Sixty a year: the floor under a picker's left foot on a ride-on harvesting cart. The foot lies on it for hours in muddy boots, and must not slip off sideways or to the rear when the cart jolts.

It rests on a 30 wide beam that runs lengthwise under its middle. From the steering frame's cross line, the beam reaches from 30 in front to 285 behind. Two M6 screws go down through floor and beam, 27 and 216 behind that line. The same screws hold a pedal ramp on top of the floor, 84 wide, from 15 to 228. The heel stands at about 240, and boots are up to 120 wide.

A 120 kg person may step on the rear edge while climbing aboard.

A shallow tray answers both needs: its lips keep the boot in and stiffen the floor. It is cut from 2 mm galvanised sheet, folded and powder-coated.

The floor is 156 wide, which leaves 152 between the lips for a 120 boot. It runs from 20 in front of the line to 330 behind it, 90 past the heel. The lips are 32 high along both sides and across the rear. The front is open, so mud can be pushed out.

The rear edge hangs 45 past the beam. A step there gives 1,200 × 45 = 54 N m. With the side lips the section modulus is about 1,180 mm³, and the stress 46 MPa. A flat 2 mm sheet has only 104 mm³ and would see 519 MPa, so it would bend.

The lips' free corners are rounded to 12 for shins and hands. The floor has only the two 6.6 screw holes.

The model, in CadQuery:

```python
"""Foot plate."""

import cadquery as cq

CLEAR = {3: 3.4, 4: 4.5, 5: 5.5, 6: 6.6, 8: 9, 10: 11, 12: 13.5}
FOOT_T = 2
FOOT_WIDE = 156
FOOT_REAR, HEEL_LIP = 330, 32  # the floor runs 90 past the heel and ends in a lip
SADDLE_BOLT_Y = (27, 216)

half, front, rear = FOOT_WIDE / 2, -20, FOOT_REAR
r_in = 2  # inside bend radius
r_out = r_in + FOOT_T

# floor with the two side flanges
sides = (
    cq.Workplane("XZ", origin=(0, rear - 6, 0))
    .moveTo(-half, HEEL_LIP)
    .lineTo(-half, r_out)
    .tangentArcPoint((r_out, -r_out))
    .lineTo(half - r_out, 0)
    .tangentArcPoint((r_out, r_out))
    .lineTo(half, HEEL_LIP)
    .lineTo(half - FOOT_T, HEEL_LIP)
    .lineTo(half - FOOT_T, r_out)
    .tangentArcPoint((-r_in, -r_in))
    .lineTo(-half + r_out, FOOT_T)
    .tangentArcPoint((-r_in, r_in))
    .lineTo(-half + FOOT_T, HEEL_LIP)
    .close()
    .extrude(rear - front - 6)
)

# floor with the heel lip
heel = (
    cq.Workplane("YZ")
    .moveTo(front, 0)
    .lineTo(rear - r_out, 0)
    .tangentArcPoint((r_out, r_out))
    .lineTo(rear, HEEL_LIP)
    .lineTo(rear - FOOT_T, HEEL_LIP)
    .lineTo(rear - FOOT_T, r_out)
    .tangentArcPoint((-r_in, -r_in))
    .lineTo(front, FOOT_T)
    .close()
    .extrude(half - 6, both=True)
)

# The edges through the sheet's thickness at the free corners of its flanges.
plate = (
    sides.union(heel)
    .faces(">Z")
    .edges()
    .filter(lambda e: abs(e.Length() - FOOT_T) < 1e-6)
    .fillet(12)
)

foot_floor_holes = (
    cq.Workplane("XY")
    .pushPoints([(0, y) for y in SADDLE_BOLT_Y])
    .circle(CLEAR[6] / 2)
    .extrude(5, both=True)
)

result = plate.cut(foot_floor_holes)
```
